Four parallel drive shafts run the length of a robot's arm, and their front ends need bearings. This part closes the arm's front and holds those bearings. Seen from the front and measured from the arm's centre line, x to the right and z up, the shafts lie at x -8.5 and z -54, -18, 18 and 54. Each has a 3 mm journal for a 623 ball bearing, 10 mm outside and 4 mm wide, which goes in from the rear. The part bolts to the front end of the arm's spine by M4 threads at x 28, z ±69.5. A thin front cover lies flat against it. The arm's sheet cover lies on its top at z 74.5, with M3 screws at x -15 and 17, and on its left side at x -38.5, with M3 screws at z ±58. The bearings carry only the shafts' weight and a few newtons of misalignment. 300 a year are needed.

Loads are small, so alignment decides the shape. A single milled plate of 6061-T6 carries all four bearing seats, bored in one set-up, which keeps their spacing true to each other.

At 10 mm thick it holds the 4 mm bearings and still takes M3 threads in its edges, with 3.5 mm of metal on each side. Each seat is 9.99 mm across, a light press, with a lead-in at its mouth. Behind it an 8 mm hole runs through, which leaves a 1 mm shoulder for the outer ring and lets a worn bearing be pushed out from the front.

The M4 heads are sunk 4.5 mm, so that the front cover lies flat. The plate is 149 mm high and reaches x -38.5, where the sheet cover rests on it. On the right it stops at x 36.5, short of the spine's outer face.

The part in CadQuery (millimetres):

```python
"""Nose plate."""

import math
import cadquery as cq


def row(middle, pitch, count=2):
    return [middle + (k - (count - 1) / 2) * pitch for k in range(count)]


PITCH = {3: 0.5}
CLEAR = {4: 4.5}
SPOTFACE = {4: 8}
BEARING_PRESS = 0.01
LEAD_IN = 0.4
SHEET = 1.5
ARM_W = 80
ARM_H = 152
ARM_FRONT = -347
ARM_IN_X, ARM_IN_Z = ARM_W / 2 - SHEET, ARM_H / 2 - SHEET
RACK_X = -15
NOSE_Y = (ARM_FRONT + SHEET, ARM_FRONT + SHEET + 10)
SPINE_FLANGE = 8
BEARING_D = 10
BEARING_W = 4
BEARING_SEAT = BEARING_D - BEARING_PRESS
MODULE = 0.5
PINION_TEETH = 18
RACK_D = 5
PINION_R = MODULE * PINION_TEETH / 2
RACK_LINE = RACK_D / 2 - MODULE
SHAFT_X, SHAFT_Z = RACK_X + RACK_LINE + PINION_R, row(0, 36, 4)
NOSE_SCREWS = [(28, z) for z in row(0, 2 * ARM_IN_Z - SPINE_FLANGE - 2)]
ARM_TOP_SCREWS = [(x, 0) for x in (RACK_X, 17)]
ARM_LEFT_SCREWS = [(z, 0) for z in row(0, 116)]


def core(d):
    return round((d - PITCH[d]) * 20) / 20


def blind_tap(d, depth):
    """A tapped hole with a pointed core, down from the origin."""
    r, core_r = d / 2, core(d) / 2
    core_depth = depth + 2 * PITCH[d]
    tip = core_depth + core_r / math.tan(math.radians(59))
    return (
        cq.Workplane("XZ")
        .polyline([(0, 0), (r, 0), (r, -depth), (core_r, -depth), (core_r, -core_depth), (0, -tip)])
        .close()
        .revolve(360, (0, 0), (0, 1))
        .val()
    )


def cover_holes(ys):
    """Tapped holes for the arm cover's screws in a cross plate."""
    tap = blind_tap(3, 5.5)
    middle = sum(ys) / 2
    top = cq.Workplane("XY", origin=(0, middle, ARM_IN_Z)).pushPoints(ARM_TOP_SCREWS)
    left = cq.Workplane("ZY", origin=(-ARM_IN_X, middle, 0)).pushPoints(ARM_LEFT_SCREWS)
    return [side.eachpoint(lambda loc: tap.moved(loc), True) for side in (top, left)]


plate = (
    cq.Workplane("XZ", origin=(0, NOSE_Y[1], 0))
    .center(-1, 0)
    .rect(2 * ARM_IN_X - 2, 2 * ARM_IN_Z)
    .extrude(NOSE_Y[1] - NOSE_Y[0])
    .edges("|Y")
    .fillet(2)
)

# Bearing seats with a lead-in at their mouths
plate = (
    plate.copyWorkplane(cq.Workplane("ZX", origin=(0, NOSE_Y[1], 0)))
    .pushPoints([(z, SHAFT_X) for z in SHAFT_Z])
    .cboreHole(8, BEARING_SEAT, BEARING_W)
    .faces(">Y")
    .edges(cq.selectors.RadiusNthSelector(-1))
    .chamfer(LEAD_IN)
)

# Screw holes whose heads sink below the front face
plate = (
    plate.copyWorkplane(cq.Workplane("XZ", origin=(0, NOSE_Y[0], 0)))
    .pushPoints(NOSE_SCREWS)
    .cboreHole(CLEAR[4], SPOTFACE[4], 4.5)
)

for holes in cover_holes(NOSE_Y):
    plate = plate.cut(holes)

result = plate
```
